An exoskeleton's foot swings on a pair of tapered roller bearings. This part sits between them and sets their running clearance.

Requirements:
- It goes over a 15 mm axle, between the inner rings of two 30202 bearings mounted back to back.
- The gap between those rings is 5.0 mm nominal. It varies with each pair of bearings, and the part must be adjustable to it before fitting.
- The housing's bore round it is 31 mm. It must touch neither that bore nor the bearings' cages.
- A nut on the axle clamps both inner rings against it.
- The pair carries 1,015 N and a tilting moment of 110 N m when the wearer stands on one leg.
- Greased, but used outdoors near wet ground.
- Six are needed a year.

With the bearings back to back, a shorter spacer lets the nut draw the inner rings together and tightens them. Length is therefore the one size that matters. The sleeve is a plain ring, parted off at 6 mm and then faced to suit its own pair, nominally to 5 mm. Each bearing may be 0.2 mm wider overall and its inner ring 0.12 mm narrower, so the gap can grow to 5.64 mm, and the nut would then jam the bearings on a sleeve parted off at 5.0 mm, which is up to 0.64 mm too short. From 6 mm, even the widest gap leaves 0.36 mm to face off. The program draws the sleeve as parted off.

The bore is 15.2 mm, so it slides over the axle without locating on it. The outside is 20 mm, which bears on the inner rings and stays 5.5 mm clear of the housing's bore all round. The end faces have 133 mm² each, so every 10 kN of clamping makes 75 MPa, and the sleeve keeps its length.

I turn it from 303 stainless bar: it cuts cleanly to a square face and needs no coating, which would alter the length. Tumbling takes off the burrs.

The part in CadQuery (millimetres):

```python
"""Ankle sleeve."""

import cadquery as cq

BLOCK_T = 27
AXLE_D = 15
AXLE_CONE_W = 11
SLEEVE_L = BLOCK_T - 2 * AXLE_CONE_W  # the sleeve is faced to suit its pair of bearings
SLEEVE_STOCK = 1  # for that facing; the bearings' tolerances widen the gap by up to 0.64

result = (
    cq.Workplane("XY")
    .circle(20 / 2)
    .circle((AXLE_D + 0.2) / 2)
    .extrude(SLEEVE_L + SLEEVE_STOCK)
)
```
